We need a toothed wheel that drives a rubber track by the lugs on its inside. Two run side by side on each drive hub.

The track's band is 10 mm thick, and its pitch, measured at mid-thickness, is 50.5 mm. Each lug is 30 mm long at the foot, 10 mm at the tip, 18 mm high and 22 mm wide. Ten pitches must make one turn. The hub has a 54.9 mm spigot, and five M8 bolts on an 84 mm circle pass through the wheel. The spigot is 20 mm long, and the wheel must fill it.

At the motor's peak the two wheels pass on 240 N m. Allow for one lug taking a wheel's whole share, 1.5 kN. Top speed is 660 rpm. Snow, grit and salt get in from −25 °C upward, and there is no lubrication. Yearly need: 120.

Ten pitches put the band's middle at a radius of 80.4 mm. Half the band's thickness less gives a wheel of 75.4 mm radius, on which the band lies.

Acetal runs dry against rubber and doesn't rust. At 120 a year it is milled from slices of bar; a mould wouldn't pay.

Each of the ten pockets follows the lug with 1 mm of play a side, so its mouth is 32 mm wide and drives the lug near its foot. Below that it opens into a 26 mm round, where the lug's tip can roll in and out freely. The edges have 3 mm radii to spare the rubber.

Between two pockets 15.7 mm of tooth remains. With 1.5 kN some 10 mm further out it sees 15 N m / 822 mm³ = 18 MPa, well within acetal's strength. The bolt holes are 9 mm, with 8 mm of material between hole and pocket. The bore is 55 mm, so the spigot centres the wheel.

The model, in CadQuery:

```python
"""Sprocket wheel. The flank at a pocket's mouth drives a lug of the track by its foot; below that the pocket is relieved for the lug's tip."""

import math
import cadquery as cq

CLEAR = {3: 3.4, 4: 4.5, 5: 5.5, 6: 6.6, 8: 9, 10: 11, 12: 13}  # clearance holes
TRACK_PITCH = 50.5
BAND_T = 10
HORN_H = 18
HORN_FOOT = 30
HORN_TIP = 10
SPROCKET_TEETH = 10
SPROCKET_T = 20
POCKET_AT, POCKET_D, POCKET_PLAY, TOOTH_R = 67.5, 26, 1, 3  # the round of a pocket clears the path of a lug's tip as it rolls in and out
SPROCKET_R = SPROCKET_TEETH * TRACK_PITCH / math.tau - BAND_T / 2
DISC_BOLTS = 5
DISC_BOLT_R = 42
HUB_SPIGOT = 55


def horn(foot, tip):
    return [(3, -foot / 2), (0, -foot / 2), (-HORN_H, -tip / 2), (-HORN_H, tip / 2), (0, foot / 2), (3, foot / 2)]


pocket = (
    cq.Workplane("XY", origin=(SPROCKET_R, 0, 0))
    .polyline(horn(HORN_FOOT + 2 * POCKET_PLAY, HORN_TIP + 2 * POCKET_PLAY))
    .close()
    .extrude(SPROCKET_T)
    .union(cq.Workplane("XY").center(POCKET_AT, 0).circle(POCKET_D / 2).extrude(SPROCKET_T))
)

wheel = cq.Workplane("XY").circle(SPROCKET_R).extrude(SPROCKET_T)
for k in range(SPROCKET_TEETH):
    wheel = wheel.cut(pocket.rotate((0, 0, 0), (0, 0, 1), k * 360 / SPROCKET_TEETH))

wheel = (
    wheel.edges("|Z")
    .filter(lambda e: math.hypot(e.Center().x, e.Center().y) > POCKET_AT)
    .fillet(TOOTH_R)
)

result = (
    wheel.faces(">Z")
    .workplane(origin=(0, 0, SPROCKET_T))
    .hole(HUB_SPIGOT)
    .faces(">Z")
    .workplane(origin=(0, 0, SPROCKET_T))
    .polarArray(DISC_BOLT_R, 0, 360, DISC_BOLTS)
    .hole(CLEAR[8])
)
```
